Robot fingers of bare metal let smooth objects slip. This part lines the inner segment of each finger.

- It is fixed to a flat metal face, 12 mm wide, that is free from 8 to 37.3 mm from the finger's pivot.
- Beyond that face the finger's outer segment swings by 10° and must stay free.
- An object can press on it with up to 65 N, about 24 mm from the pivot.
- It must grip dry or slightly oily objects and follow small unevenness.
- It wears, and is to be replaced without special tools.
- Indoor use.
- Three are needed a year, so no mould or die is made.

Grip on slightly oily objects points to nitrile rubber, which oil hardly swells. Sheet 3 mm thick can be laser cut directly, so three pieces need no tool.

The pad is 25 × 12 mm, the full width of the metal face. It runs from 12 to 37 mm from the pivot. That leaves 4 mm at the pivot end, and its outer end stops 0.3 mm before the flat does, out of the moving segment's way. Corners have a 1 mm radius, so that they peel less easily than sharp ones.

At the highest load the pressure is 65 N / 300 mm² = 0.22 MPa. The rubber gives a little under that and beds onto the object. The pad is glued on; a worn one is cut off with a blade and a new one stuck down. It is flat and symmetrical, so it can't be fitted the wrong way round.

The part in build123d (millimetres):

```python
"""Root pad."""

from build123d import *

FINGER_W = 12
PAD_T = 3
ROOT_PAD = (12, 37)


def shape(points, r=0):
    """A polygon with round corners."""
    with BuildSketch() as sketch:
        Polygon(*points, align=None)
        if r:
            fillet(sketch.vertices(), r)
    return sketch.sketch if sketch.face().normal_at().Z > 0 else Sketch([-sketch.face()])


def panel(x0, x1, y0, y1, r):
    return shape([(x0, y0), (x1, y0), (x1, y1), (x0, y1)], r)


with BuildPart() as pad:
    extrude(panel(*ROOT_PAD, -FINGER_W / 2, FINGER_W / 2, 1), PAD_T)

result = pad.part
```
